- Closes the open end of a hollow knee axle on the side toward the wearer's other leg, so that trousers and skin don't meet a sharp bore.
- Datum: the end face of the axle's head.
- Axle head: 14 mm across, with a 5.5 mm bore that runs on 60 mm deep.
- The head lies in a 15 mm recess of the knee's side plate, open to the rear. The plate's outer face is 2.4 mm above the datum.
- Nothing may stand more than 8 mm above the datum.
- No load but rubbing cloth and an occasional knock. Indoors.
- It stays on for the axle's life and turns with it.
- 5 a year.

This is a button with a stem, sintered from PA12 powder along with other small pieces. The disc is 14 mm across, the same as the axle's head, which leaves 0.5 mm to the recess's wall. It is 4 mm thick, so it ends 1.6 mm proud of the side plate, and its outer edge has a 1 mm radius for the cloth to slide over.

The stem is 5.1 mm in diameter and 4 mm long. That leaves 0.2 mm of glue all round in the 5.5 mm bore. A press fit would depend on the scatter of a printed diameter; glue doesn't.

CAD program (FreeCAD, mm):

```python
"""Axle cap. Covers the knee axle's head, toward the other leg; its spigot is glued into the axle's bore."""

import FreeCAD as App
import Part
from FreeCAD import Vector

AXLE_BORE = 5.5
AXLE_CAP = (14, 4)
BOND = 0.2
Z = Vector(0, 0, 1)


def post(at, way, d, length):
    return Part.makeCylinder(d / 2, length, Vector(*at), way)


cap = Part.makeCylinder(AXLE_CAP[0] / 2, AXLE_CAP[1])
rim = [e for e in cap.Edges if abs(e.CenterOfMass.z - AXLE_CAP[1]) < 1e-4]
cap = cap.makeFillet(1, rim)
spigot = post((0, 0, 0), -Z, AXLE_BORE - 2 * BOND, AXLE_CAP[1])

result = cap.fuse(spigot).removeSplitter()
Part.show(result)
```
